A rubber track is kept tight by a grease cylinder inside a folded steel beam, and this piece is the wall that the cylinder pushes against. The beam is 94 mm wide inside, with 5 mm inside radii at its roof. Measured down from the roof's inner face, the cylinder's axis is at 40 mm and the beam's floor at 74 mm. The cylinder's end is 44 mm across, sits on the centreline and has an M12 thread in its middle, reached from behind. At the end of the recoil spring's stroke the thrust is 11.9 kN. The track frames need 300 a year, and mud and water get in.

The thrust crosses the beam's width, so I treat the plate as a strip held at its two sides. With 11.9 kN spread over the cylinder's 44 mm end, the bending moment is 5.95 kN x 36 mm = 214 N m. Through the bolt hole, a plate 69 mm high and 12 mm thick has 1,330 mm3, which gives 161 MPa. S355 bears that with a margin of two; at 8 mm the stress would be about 362 MPa, past yield.

It is laser-cut, 94 mm wide to meet both flanks, and welded in. The upper corners have a 6 mm radius, so they clear the beam's bends and the plate seats against the roof. Its lower edge stops 5 mm above the floor.

One 13.5 mm hole lets an M12 screw hold the cylinder from behind. The screw only locates it, since the thrust presses the cylinder onto the plate.

The model, in CadQuery:

```python
"""Jack plate. z runs up from the ground: the roof's inner face is at 207, the floor's upper face at 133. y = 0 is the beam's centreline."""

import cadquery as cq

BEAM_HALF = 52
BEAM_LOW = 123
BEAM_TOP = 212
BEAM_T = 5
JACK_Z = 167
JACK_T = 12
CLEAR = {3: 3.4, 4: 4.5, 6: 6.6, 8: 9, 10: 11, 12: 13.5, 20: 20.5}

half, top = BEAM_HALF - BEAM_T, BEAM_TOP - BEAM_T
low = BEAM_LOW + 15

result = (
    cq.Workplane("XY", origin=(0, 0, low))
    .box(JACK_T, 2 * half, top - low, centered=(True, True, False))
    .edges("|X and >Z")
    .fillet(6)
    .faces(">X")
    .workplane(origin=(0, 0, JACK_Z))
    .hole(CLEAR[12])
)
```
